Each end of a transfer cart needs a removable cover below its deck edge. It carries the lamps and obstacle sensors. Datum: the cart's centre line and the floor.

- It covers the end between the corner posts, at 890 mm to each side, up to the edge channel at 442 mm. It lies on the frame's face, which is flush with both, so it needs no gap to them. The floor needs 30 mm of clearance.
- M6 threads in the frame: at 0, 430 and 870 mm to each side, at heights of 108 and 422 mm. The frame is welded, so they vary a little. At the rear, the three lower ones at 0 and 430 mm are in a loose sill, a steel tube of 40 x 40 x 3 mm, 1,630 mm long, which comes off with the cover to let the battery out.
- Lamps, 305 x 125 mm, centred 615 mm out and 287 mm up; six M4 screws on a grid of 145 x 110 mm; a 16 mm plug at the centre.
- Sensors look out 305 mm to each side at 392 mm, through 60 x 22 mm. Their brackets have two M4 threads 36 mm apart, at 363 mm.
- Fitters take the rear one off to reach the battery.
- Knocks from pallets; mopped floors.
- 120 a year.

One flat sheet can cover the end and hold everything on it. I use 3 mm S235, 1,780 x 365 mm, so its lower edge is 77 mm above the floor, well clear of steps. It weighs 1.78 x 0.365 x 0.003 x 7,850 = 15 kg. The rear one comes off with its sill, 5.4 kg, and its lamps, sensors and brackets, 1.3 kg. That makes 22 kg, 1.78 m long and close to the floor, so two fitters must lift it off.

Ten screws hold it, at most 440 mm apart, and keep the sheet flat without folded edges. At the rear, seven of them go into the frame and three into the loose sill, which stiffens the lower edge. Their holes are 7.5 mm for M6, so a welded frame's threads can be 0.75 mm out in any direction.

All openings are laser-cut in the same setting as the outline, which keeps lamps and sensors in line: a 20 mm hole for each lamp's plug, 4.5 mm holes for the M4 screws, and a 60 x 22 mm window for each sensor. Both ends use the same sheet. Powder coating protects it from mop water.

The part in build123d (millimetres):

```python
"""End skirt, drawn lying flat: x from the cart's centre line, y the height above the floor, z outward."""

from build123d import *

WIDTH = 2000
CORNER_R = 110
DECK_Z, DECK_T = 550, 8
UNDER_DECK = DECK_Z - DECK_T
SIDE_X = WIDTH / 2
CORNER_X = SIDE_X - CORNER_R
BAND_H = 100
BAND_Z = UNDER_DECK - BAND_H
SKIRT_H, SKIRT_T, SKIRT_HOLE = 365, 3, 7.5
SKIRT_Z = BAND_Z - SKIRT_H
TUBE = 40
SILL_Z, TOP_SCREW_Z = 108, BAND_Z - TUBE / 2
CORNER_POST_X = CORNER_X - TUBE / 2
END_TAB_X = 430
CLEAR = {3: 3.4, 4: 4.5, 5: 5.5, 6: 6.6, 8: 9, 12: 13.5, 16: 17.5}  # ISO 273, medium
END_SCREWS = [(x, z) for x in (-CORNER_POST_X, -END_TAB_X, 0, END_TAB_X, CORNER_POST_X) for z in (SILL_Z, TOP_SCREW_Z)]
LAMP_X = 615
LAMP_Z = 287
LAMP_SCREWS = (145, 110)
LAMP_PLUG_D = 16
SENSOR_X, SENSOR_Z, SENSOR_WINDOW = 305, 392, (60, 22)
BRACKET_SCREWS = 36
BRACKET_SCREW_Z = 363

with BuildPart() as skirt:
    with BuildSketch():
        with Locations((0, SKIRT_Z + SKIRT_H / 2)):
            RectangleRounded(2 * CORNER_X, SKIRT_H, 2)
        with Locations(*END_SCREWS):
            Circle(SKIRT_HOLE / 2, mode=Mode.SUBTRACT)
        with Locations((-LAMP_X, LAMP_Z), (LAMP_X, LAMP_Z)):
            Circle(LAMP_PLUG_D / 2 + 2, mode=Mode.SUBTRACT)
            with GridLocations(*LAMP_SCREWS, 3, 2):
                Circle(CLEAR[4] / 2, mode=Mode.SUBTRACT)
        with Locations((-SENSOR_X, SENSOR_Z), (SENSOR_X, SENSOR_Z)):
            RectangleRounded(*SENSOR_WINDOW, 2, mode=Mode.SUBTRACT)
            with Locations((0, BRACKET_SCREW_Z - SENSOR_Z)), GridLocations(BRACKET_SCREWS, 0, 2, 1):
                Circle(CLEAR[4] / 2, mode=Mode.SUBTRACT)
    extrude(amount=SKIRT_T)

result = skirt.part
```
